Welding wire comes on a spool that turns on a plastic hub. A retainer stops the spool from sliding off, and the operator removes it by hand at each change.

- Datum: the hub's outer end face, a ring from 31 to 50.2 mm across. It has two M5 threads at ±20.3 mm for knurled screws with a 10 mm collar.
- The spool's bore is 50.5 mm. Its side lies 0.3 mm below the datum, and it must stay free to seat on its drive pin without being squeezed.
- The spindle's end screw, with a head 16 mm across, does not turn with the hub and stands 6.7 mm above the datum.
- A full spool weighs 15.8 kg. When the robot swings it pushes outward with up to 100 N.
- Dusty workshop, handled with gloves.
- 60 a year.

A flat disc does the whole job, so it's laser-cut from 4 mm S235 and zinc-plated.

It is 76 mm across and overlaps the spool's side by nearly 13 mm all round, so it holds the spool at any angle. It rests on the hub's end and not on the spool, so the 0.3 mm gap remains however hard the operator turns the screws.

The 20 mm hole in the middle lets the fixed spindle screw stand through with 2 mm of air round its head, since the disc turns and the screw doesn't. Two 5.5 mm holes at ±20.3 mm take the knurled screws.

With 100 N spread round its edge, 4 mm is far stronger than needed. It also makes a disc that a gloved hand can pick up and that stays flat when dropped.

The part in FreeCAD (millimetres):

```python
"""Spool keeper."""

import FreeCAD as App
import Part
from FreeCAD import Vector

CLEAR = {3: 3.4, 4: 4.5, 5: 5.5, 6: 6.6, 8: 9, 10: 11, 12: 13.5, 16: 17.5}


def disc(d):
    return Part.Face(Part.Wire(Part.makeCircle(d / 2)))


def plate(face, thickness, *holes):
    """A flat piece on z = 0 with through holes, each given as (places, diameter)."""
    part = face.extrude(Vector(0, 0, thickness))
    for places, d in holes:
        for p in places:
            part = part.cut(Part.makeCylinder(d / 2, thickness, p))
    return part


KEEPER_BOLTS = [Vector(0, -20.3, 0), Vector(0, 20.3, 0)]
KEEPER_T = 4

result = plate(disc(76), KEEPER_T, ([Vector(0, 0, 0)], 20), (KEEPER_BOLTS, CLEAR[5]))
Part.show(result)
```
